- A foot for a thin upright tube on a spraying drone. Four hold spray lances under the arms; two more are the foot and head of a short antenna mast.
- Datum: the mounting face, on the tube's axis.
- The tube is 15 mm outside with a 2 mm wall, and is bonded in. Its end lies 21 mm from the face.
- Except at the mast's head, where a receiver is bonded on, the face meets a flat metal seat with M3 screws at (-13.5, -4.9) and (13.5, 4.9). On a lance this seat is only 18 mm wide, along y.
- In the mast, a 3 mm lead with its plug passes through the middle.
- Worst load: 30 N sideways at a nozzle 283 mm from the face, or 8.5 N m.
- Wet with spray in service.
- Six to an aircraft: 1,200 a year.

One part for lance and mast means 1,200 alike, all round about one axis: a job for a bar lathe, in 6061-T6.

The tube goes 30 mm deep into a 15.25 mm bore, twice its own diameter. That leaves 0.12 mm all round for adhesive and spreads the knock's moment. Outside it is 20 mm, which makes a wall of 2.4 mm. A 13 mm bore goes on through the face, so a lead and its plug can pass; the step between the bores stops the tube.

The flange is 36 mm across and 5 mm thick. A knock along y tips it about the edge of the 18 mm seat, 9 mm off the axis. The two screws then share about 8.5 N m / 9 mm = 940 N, which M3 bears. Their 3.4 mm holes are 14.4 mm from the axis, so a 5.5 mm screw head clears the barrel. Two shallow grooves near the mouth seat cable ties.

CAD program (CadQuery, mm):

```python
"""Lance socket. Also the foot and the head of the mast."""

import cadquery as cq

LANCE_FLANGE_D, LANCE_FLANGE_T, LANCE_SOCKET_D, LANCE_SOCKET_L, LANCE_SEAT, LANCE_BORE = 36, 5, 20, 51, 30, 15.25
LANCE_SCREWS = [(-13.5, -4.9), (13.5, 4.9)]
LANCE_D = 15


def turned(profile):
    """Revolves corners (diameter, place along the axis)."""
    return cq.Workplane("XZ").polyline([(d / 2, z) for d, z in profile]).close().revolve(360, (0, 0, 0), (0, 1, 0))


LANCE_OUTSIDE = [(LANCE_SOCKET_D - 1, -LANCE_SOCKET_L), (LANCE_SOCKET_D, 0.5 - LANCE_SOCKET_L), (LANCE_SOCKET_D, -LANCE_FLANGE_T), (LANCE_FLANGE_D - 2, -LANCE_FLANGE_T),
                 (LANCE_FLANGE_D, 1 - LANCE_FLANGE_T), (LANCE_FLANGE_D, 0)]
LANCE_GROOVES, LANCE_GROOVE_W, LANCE_GROOVE_D = (-39, -46), 2, 18.5

seat = LANCE_SEAT - LANCE_SOCKET_L
socket = turned(LANCE_OUTSIDE + [(LANCE_D - 2, 0), (LANCE_D - 2, seat), (LANCE_BORE, seat), (LANCE_BORE, 0.5 - LANCE_SOCKET_L), (LANCE_BORE + 1, -LANCE_SOCKET_L)])
for z in LANCE_GROOVES:
    socket = socket.cut(cq.Workplane("XY", origin=(0, 0, z)).circle(LANCE_FLANGE_D / 2).circle(LANCE_GROOVE_D / 2).extrude(LANCE_GROOVE_W))
socket = socket.faces(">Z").workplane(origin=(0, 0, 0)).pushPoints(LANCE_SCREWS).hole(3.4)

result = socket
```
